A small drone shows its flight mode on a display in the front of its right wing, and this cap holds the display and its window and closes the wing against weather and handling. Measured outward from the aircraft's centre plane, the wing's open end spans 17.6 to 47 mm and is 10.6 mm high with 0.8 mm walls; its hollow begins at 18.4 mm, and a key 1.3 mm wide and 1.5 mm high stands 1.2 mm proud of its front between 44.5 and 45.8 mm. The display, 19.4 x 7.8 x 1.5 mm and centred at 34.5 mm, goes in from behind, while the window, 23.9 x 8.3 x 1.15 mm and centred at 33.7 mm, goes in from the front, its inner end notched 0.7 mm deep and 4.3 mm high, with a gate mark on its back near that end; 500,000 caps a year.

Two parts must lie one behind the other without touching, so the front wall is 1.85 mm thick: a 1.15 mm rebate brings the window flush, and the 0.7 mm ledge behind it separates window and display. The display drops into a pocket 0.6 mm deep and looks through an opening of 18.2 x 6.8 mm, a little smaller than itself, so that it cannot fall forward.

A notch 2.4 mm high in the ledge clears the window's gate mark; without it the pane would rock.

The cap has to find its own place while adhesive sets. At the inner end a tongue enters the wing's hollow by 1.2 mm with 0.06 mm of play, and at the outer end a slot takes the wing's key. They hold the cap up, down and inward, and a wall that closes the slot toward the display holds it outward. With an open slot and the display at the brief's 34.5 mm, the cap could slide 0.3 mm toward the wing's tip before the display's edge met the key. At that place only 0.25 mm would lie between the display's pocket and the key, too little for a wall, so the display's designer is asked to move it 0.5 mm inward, to a centre at 34 mm, and its pocket and opening are drawn there. The pocket ends at 43.75 mm, and the wall from there to 44.4 mm, 0.65 mm thick, leaves the cap only 0.1 mm of play outward. The opening runs from 24.9 to 43.1 mm, still well behind the window.

PA6, moulded in two plates and drawn toward the nose. All pockets open to the front or the back, so no slide is needed, and the outside tapers by 1°.

The part in CadQuery (millimetres):

```python
"""Display pod, in its place on the aircraft: x = 0 is the centre plane, and the nose points toward -y.

It is drawn at +x and mirrored at the end, so the finished cap lies at -x, on the right wing.
"""

import cadquery as cq

WALL = 0.8
DRAFT = 1.0
WING_Y, WING_Z, WING_TIP = -65.3, (15, 25.6), 47
POD_X, POD_FACE, POD_WALL, POD_R = (17.6, WING_TIP), -69, 1.85, 2.6
POD_Z = sum(WING_Z) / 2
PANE_H, PANE_T, PANE_R, PANE_PLAY = 8.6, 1.15, 1.8, 0.15
DISPLAY_PANE = (21.6, 45.8)
PANE_TAB = (0.7, 4)  # depth and height of the tab that enters the window's notch
PANE_GATE_IN = 2.4
GATE_RELIEF = 2.4
POD_TONGUE_X, POD_KEY_X, POD_KEY_H, POD_GRIP, POD_PLAY = 21.6, (44.5, 45.8), 1.5, 1.2, 0.06
DISPLAY = (19.4, 7.8)
MODULE_SEAT = 0.6
DISPLAY_X = 34  # it leaves room for a wall between the display's pocket and the wing's key


def rounded(x, y, radius=0.0):
    """A rectangle over the spans x and y."""
    sketch = cq.Sketch().push([(sum(x) / 2, sum(y) / 2)]).rect(x[1] - x[0], y[1] - y[0]).reset()
    if radius:
        sketch = sketch.vertices().fillet(radius).reset()
    return sketch


def about(middle, size):
    return middle - size / 2, middle + size / 2


def prism(sketch, start, end):
    """The sketch, in x and z, drawn from start to end along y."""
    return cq.Workplane("XZ", origin=(0, end, 0)).placeSketch(sketch).extrude(end - start)


def pod_mouth(inset, end):
    """The spans of the mouth in x and z."""
    return (POD_X[0] + WALL + inset, end), (WING_Z[0] + WALL + inset, WING_Z[1] - WALL - inset)


floor = POD_FACE + POD_WALL

# The cap of a front wing
across = (
    rounded(POD_X, WING_Z)
    .vertices(">X").fillet(POD_R).reset()
    .vertices("<X").fillet(0.8).reset()
)
part = (
    cq.Workplane("XZ", origin=(0, WING_Y, 0))
    .placeSketch(across)
    .extrude(WING_Y - POD_FACE, taper=DRAFT)
    .faces("<Y").edges().fillet(0.3)
)

# The tongue that grips the wing
tongue_x, tongue_z = pod_mouth(POD_PLAY, POD_TONGUE_X)
tongue = (
    cq.Workplane("ZX", origin=(0, WING_Y, 0))
    .placeSketch(rounded(tongue_z, tongue_x, 0.8))
    .extrude(POD_GRIP, taper=5)
)
part = part.union(tongue)

# the wall at the slot's inner end keeps the cap from sliding outward; the display's pocket trims it to 0.65
depth = floor + MODULE_SEAT, WING_Y + POD_GRIP
hollow = (
    prism(rounded(*pod_mouth(0, POD_X[1] - 1.1), 1.5), *depth)
    .cut(prism(rounded((POD_X[0], POD_TONGUE_X), WING_Z), *depth))
    .cut(prism(rounded((POD_KEY_X[0] - WALL, POD_X[1]), about(POD_Z, POD_KEY_H + 2 * WALL)), *depth))
    .union(prism(rounded(*pod_mouth(WALL, POD_TONGUE_X + 1), 0.5), *depth))
    .union(prism(rounded((POD_KEY_X[0] - 0.1, POD_KEY_X[1] + POD_PLAY), about(POD_Z, POD_KEY_H + POD_PLAY)), *depth))
)
part = part.cut(hollow)

# A rebate for the window, with the tab that enters its notch
rebate = POD_FACE - 1, POD_FACE + PANE_T
tab = rounded(about(DISPLAY_PANE[0], 2 * PANE_TAB[0]), about(POD_Z, PANE_TAB[1]), 0.5)
pane = prism(rounded(DISPLAY_PANE, about(POD_Z, PANE_H), PANE_R), *rebate).cut(prism(tab, *rebate))
part = part.cut(pane)

# A notch that clears the window's gate
relief = DISPLAY_PANE[0] + PANE_PLAY + PANE_GATE_IN - GATE_RELIEF / 2, DISPLAY_X
part = part.cut(prism(rounded(relief, about(POD_Z, GATE_RELIEF)), POD_FACE, floor))

# The display's pocket and its opening
width, height = DISPLAY
pocket = rounded(about(DISPLAY_X, width + 0.1), about(POD_Z, height + 0.1))
opening = rounded(about(DISPLAY_X, width - min(1.2, width / 4)), about(POD_Z, PANE_H - 1.8), 0.6)
part = part.cut(prism(pocket, floor, WING_Y)).cut(prism(opening, POD_FACE, WING_Y))

result = part.mirror("YZ")
```
